This member stays screwed to a server's flat side and slides, with the server, in and out of a rack rail. Sizes in mm: x from the centre line, y from its front end, z from the server's side.
- M4 pan head screws at y 15 (exact) and at 74, 129, 184, 294 and 349 (each ±10).
- Runs on 3 mm balls at x ±10.8, z 4. It leaves them and must find them again.
- Fully out it carries 221 N along x at y 248; the balls then support it from y 313 to 484.
- A latch on a 3 mm rivet at x 4, y 225, and 3 mm pins at x −1.5, y 236 and x −2.4, y 389.5. Nothing may stand below z 0.
- Latch and spring need x ±8 free above z 1.2.
- When closing, it pushes a tab at x −2.9 to −1.7, y 479 to 488, which reaches down to z 0.4.
- Length up to 500; 60,000 a year; indoors.

A shallow channel does this: a flat web against the server and two legs turned up, with the raceways on their outer faces. The load's lever to the first ball is 65 mm, so the moment is 221 × 65 = 14 Nm. The legs put steel at the edges, where it works best against a load along x. Their inner faces are 8.07 mm from the centre line, which leaves the latch its room.

It is roll formed from 1.2 mm skin-rolled DC01 and zinc plated. The raceway radius is 1.53 mm for the 1.5 mm of the ball.

One 4.5 mm hole fixes the position. Five slots, 30 × 5 mm, let the other screws sit up to 13 mm off. The rivet holes are countersunk from the server's side, so the tails end flush. A slot 3 mm wide runs in from the rear end to y 479, and its end pushes the tab. Above z 3 both ends of the legs are cut back at 45°, to ride onto the balls.

The model, in FreeCAD:

```python
"""Inner member."""

import FreeCAD as App
import Part
from FreeCAD import Vector
from math import asin, cos, degrees, radians, sin

T = 1.2
SLIDE_Y = 34
MIDDLE_L = 494
INNER_L = 496
MIDDLE_STROKE, INNER_STROKE = 270, 250
BALL, BALL_Z, RACE_R = 3, 4, 1.53  # the raceways are gauged and greased, and the balls picked to suit them
INNER_ROW = 10.8
LIP = 35
INNER_R = 1
TAB_Y = (180, 185)
PUSH_X = -3.5
PUSH_Y = (477, 486)
INNER_Y = SLIDE_Y + MIDDLE_L - INNER_L
SCREW_SLOT, SCREW_W, SCREW_PITCH = 30, 5, 55
SCREW_SLOTS = [74 + SCREW_PITCH * i for i in (0, 1, 2, 4, 5)]  # the latch takes one place
SCREW_HOLE, SCREW_HOLE_Y = 4.5, 15
PUSH_SLOT, PUSH_DEPTH = 3, MIDDLE_L - PUSH_Y[0]  # for the middle member's push tab
LEAD_Z = 3  # above this the legs end at 45 degrees, to ride onto the balls
RIVET_HOLE = 3.1
LATCH_X = 4
LATCH_AHEAD = 27
LATCH_Y = SLIDE_Y - INNER_Y - LATCH_AHEAD + INNER_STROKE
PIN_AT = (-5.5, 11)  # the pin that it rests on
LOCK_PLAY = 1.3
PAWL_END = (-1.8, 36.5)
PAWL_FACE = PAWL_END[1] + 0.2  # the pawl of the rail's middle lock: its end is ground to lie flat on the outer member's tab (TAB_Y) when locked, so that a push can't cam it out
LOCK_Y = TAB_Y[0] + MIDDLE_STROKE - LOCK_PLAY - PAWL_FACE
DETENT_AT = (-2.4, -24.5)  # from the middle lock's pivot: a pin of the inner member clicks 0.8 behind the lock's finger tab, and draws the middle member out first
SINK_D = 4.4  # the rivets end flush
lean = degrees(asin((BALL_Z - T - INNER_R) / (INNER_R + T + RACE_R)))
INNER_HALF = INNER_ROW - (INNER_R + T + RACE_R) * cos(radians(lean))
BEND = (INNER_HALF, T + INNER_R)
RACE = (INNER_ROW, BALL_Z)


def around(centre, r, angle):
    """The point at distance r from a centre, at an angle in degrees."""
    return Vector(centre[0] + r * cos(radians(angle)), 0, centre[1] + r * sin(radians(angle)))


SUNK_HOLES = [(LATCH_X, LATCH_Y), (LATCH_X + PIN_AT[0], LATCH_Y + PIN_AT[1]), (DETENT_AT[0], SLIDE_Y - INNER_Y + LOCK_Y + DETENT_AT[1])]

bend_mid = (lean - 90) / 2
race_mid = 180 + (lean - LIP) / 2
p1 = Vector(0, 0, 0)
p2 = Vector(INNER_HALF, 0, 0)
p3 = around(BEND, INNER_R + T, lean)
p4 = around(RACE, RACE_R, 180 - LIP)
p5 = around(RACE, RACE_R + T, 180 - LIP)
p6 = around(RACE, RACE_R + T, 180 + lean)
p7 = Vector(INNER_HALF, 0, T)
p8 = Vector(0, 0, T)
profile = [
    Part.LineSegment(p1, p2),
    Part.Arc(p2, around(BEND, INNER_R + T, bend_mid), p3),
    Part.Arc(p3, around(RACE, RACE_R, race_mid), p4),
    Part.LineSegment(p4, p5),
    Part.Arc(p5, around(RACE, RACE_R + T, race_mid), p6),
    Part.Arc(p6, around(BEND, INNER_R, bend_mid), p7),
    Part.LineSegment(p7, p8),
    Part.LineSegment(p8, p1),
]
half = Part.Face(Part.Wire([c.toShape() for c in profile])).extrude(Vector(0, INNER_L, 0))
member = half.fuse(half.mirror(Vector(0, 0, 0), Vector(1, 0, 0))).removeSplitter()


def screw_slot(y):
    """A screw slot along the member, centred at y."""
    r = SCREW_W / 2
    y1, y2 = y - SCREW_SLOT / 2, y + SCREW_SLOT / 2
    a, b = Vector(-r, y1 + r, 0), Vector(r, y1 + r, 0)
    c, d = Vector(r, y2 - r, 0), Vector(-r, y2 - r, 0)
    outline = [
        Part.Arc(a, Vector(0, y1, 0), b),
        Part.LineSegment(b, c),
        Part.Arc(c, Vector(0, y2, 0), d),
        Part.LineSegment(d, a),
    ]
    return Part.Face(Part.Wire([e.toShape() for e in outline])).extrude(Vector(0, 0, T))


def lead(y):
    """The square bar, on its corner, that cuts the legs' ends at y."""
    z = LEAD_Z + BALL
    corners = [(y + BALL, z), (y, z + BALL), (y - BALL, z), (y, z - BALL), (y + BALL, z)]
    outline = Part.makePolygon([Vector(-INNER_ROW, v, w) for v, w in corners])
    return Part.Face(outline).extrude(Vector(2 * INNER_ROW, 0, 0))


cuts = [screw_slot(y) for y in SCREW_SLOTS]
cuts.append(Part.makeCylinder(SCREW_HOLE / 2, T, Vector(0, SCREW_HOLE_Y, 0)))
cuts.append(Part.makeBox(PUSH_SLOT, 2 * PUSH_DEPTH, T, Vector(PUSH_X + T - PUSH_SLOT / 2, INNER_L - PUSH_DEPTH, 0)))
cuts += [lead(0), lead(INNER_L)]

# sunk from the underside
for x, y in SUNK_HOLES:
    hole = Part.makeCylinder(RIVET_HOLE / 2, T, Vector(x, y, 0))
    sink = Part.makeCone(SINK_D / 2, RIVET_HOLE / 2, (SINK_D - RIVET_HOLE) / 2, Vector(x, y, 0))
    cuts.append(hole.fuse(sink))

for tool in cuts:
    member = member.cut(tool)

result = member.removeSplitter()
Part.show(result)
```
